Hinged skirts close the gap between a pool cleaner and the floor. This is the upper half of one segment. Positions are from its hinge axis, the machine's middle being behind it.
- Sockets for 4 mm pins lie from 16 to 26.5 mm on both sides of the segment's middle. Segments repeat every 53 mm.
- The body's underside is 5 mm above; a keel's upright face is 8.2 mm behind, at 4 to 9 mm below. Toward the machine's middle, the four inner segments have the throat's wall there instead, also 8.2 mm behind, which ends 7.25 mm below.
- The lower half snaps on to a 5.4 mm pin, 12.9 mm in front and 30.4 mm below, with a knuckle 25.6 mm wide.
- Swings up and outward freely, but stops against inward push in its hanging position: 24 N at the lower pin.
- Limits the lower half's droop to 8°.
- Little water may pass over the hinge.
- Pool water; 320,000 a year.

The inward stop carries the most load. Two ribs on the back bear on the keel 8.7 mm below the hinge, where their rounded corners begin, so 24 N at the lower pin becomes 24 × 30.4/8.7 = 84 N, shared between them. On the four inner segments one rib meets the throat's wall instead, at 7.25 mm; with half the moment it carries 24 × 30.4/2/7.25 = 50 N.

The plate is 2.4 mm thick and 52.2 mm wide, which leaves 0.8 mm between segments. Its 4 mm hinge pins end 23 mm from the middle, so neighbours fit in the same row of sockets. A window 26.2 mm wide bares the lower pin for the knuckle. Beside it, two tails reach 9 mm further down and catch the lower half. A heel rises behind the hinge, close under the body, and closes most of the gap there.

PP is tough, cheap at this number and untroubled by pool chemicals. It floats, so the lower half must supply the weight. The flap is moulded flat; under the heel the parting steps up, with ends leaning 3.5° so that the mould halves don't scrape.

The model, in CadQuery:

```python
"""Upper flap. Drawn from the hinge's axis straight down along -z, its back toward +y; in the machine it hangs with its foot 23 degrees further forward. Two ribs bear on the keel against suction and obstacles, a heel seals the hinge, and two tails catch the lower flap"""

import cadquery as cq
from math import atan2, cos, degrees, hypot, radians, sin

DRAFT = 0.6  # degrees, on the ribs
SHUT_OFF = 3.5  # degrees, on the heel's ends, where the two halves of the mould shut on each other
FLOOR_Z = -46
MID_Y = 5
THROAT_Y = 19
SEGMENT = 53
FLAP_X = 26.1
HINGE = (-22, -51)
FLAP_L, FLAP_HANG, FLAP_T = 33, 23, 2.4
HINGE_PIN = 4
KNEE_PIN = 5.4
BRACKET_X = 10.5
PIN_END = 23


def polar(r, angle, about=(0, 0)):
    return (about[0] + r * cos(radians(angle)), about[1] + r * sin(radians(angle)))


def block(z0, z1, x0, x1, y0, y1, draft=0):
    """A block extruded from y0 to y1; a positive draft narrows it toward y1."""
    return (
        cq.Workplane("ZX", origin=(0, y0, 0))
        .center((z0 + z1) / 2, (x0 + x1) / 2)
        .rect(z1 - z0, x1 - x0)
        .extrude(y1 - y0, taper=draft)
    )


TONGUE_X = 13.5
KNUCKLE_X = 12.8
KNUCKLE_R = 4.3
HEEL_T, TAIL = 2.2, 9
HEEL_REACH = (5, FLOOR_Z - HINGE[1] - HEEL_T / 2 - 0.4)  # from the hinge, as the flap hangs
HEEL_L = hypot(*HEEL_REACH)
HEEL_ANGLE = degrees(atan2(HEEL_REACH[1], HEEL_REACH[0])) + FLAP_HANG
HEEL = polar(HEEL_L, HEEL_ANGLE)


def heel_room():
    """The heel's ends lean in, since the mould's halves shut on each other under them."""
    return block(-5, 12, -TONGUE_X, TONGUE_X, 0, HEEL[0] + HEEL_T, SHUT_OFF)


shoulder, window, t, hub = -6.4, KNUCKLE_X + 0.3, FLAP_T / 2, SEGMENT / 2 - BRACKET_X - 0.3

# plate, tails and the window between them
flap = (
    block(-FLAP_L, shoulder, -FLAP_X, FLAP_X, -t, t)
    .union(block(shoulder - 1, 0, -TONGUE_X, TONGUE_X, -t, t))
    .union(block(-FLAP_L - TAIL, -FLAP_L, -FLAP_X, FLAP_X, 0, HEEL_T))
    .cut(block(-FLAP_L - TAIL - 1, KNUCKLE_R + 0.6 - FLAP_L, -window, window, -t, HEEL_T))
)

# frame on the front
flap = flap.union(block(8.4 - FLAP_L, 9.6 - FLAP_L, -FLAP_X, FLAP_X, -t - 0.9, -t))
for x in (-window - 1.2, window + 1.2):
    flap = flap.union(block(-FLAP_L, 8.5 - FLAP_L, x - 0.6, x + 0.6, -t - 0.9, -t))

# heel
heel = (
    cq.Workplane("YZ")
    .center(HEEL[0] / 2, HEEL[1] / 2)
    .slot2D(HEEL_L + HEEL_T, HEEL_T, HEEL_ANGLE)
    .extrude(TONGUE_X, both=True)
    .intersect(heel_room())
)
flap = flap.union(heel)

# ribs, drawn as the flap hangs
keel = MID_Y - THROAT_Y - HINGE[0] + 0.15
rib = (
    cq.Workplane("YZ")
    .polyline([(0, 0), (keel, -4), (keel, -9.2), polar(FLAP_L - 7, -90 - FLAP_HANG)])
    .close()
    .extrude(FLAP_X)
    .edges(cq.selectors.NearestToPointSelector((FLAP_X / 2, keel, -9.2)))
    .fillet(1)
    .rotate((0, 0, 0), (1, 0, 0), FLAP_HANG)
    .intersect(block(-FLAP_L, 5, TONGUE_X - 2.4, TONGUE_X - 0.2, 0, 12, DRAFT))
)
flap = flap.union(rib).union(rib.mirror("YZ"))

# hinge pins and knee pin
half = [(hub, 2.5), (hub, HINGE_PIN / 2), (PIN_END - 0.5, HINGE_PIN / 2), (PIN_END, HINGE_PIN / 2 - 0.5), (PIN_END, 0)]
hinge = (
    cq.Workplane("XZ")
    .polyline(half + [(-x, r) for x, r in half[::-1]])
    .close()
    .revolve(360, (0, 0), (1, 0))
)
knee = cq.Workplane("YZ").center(0, -FLAP_L).circle(KNEE_PIN / 2).extrude(FLAP_X, both=True)

result = flap.union(hinge).union(knee)
```
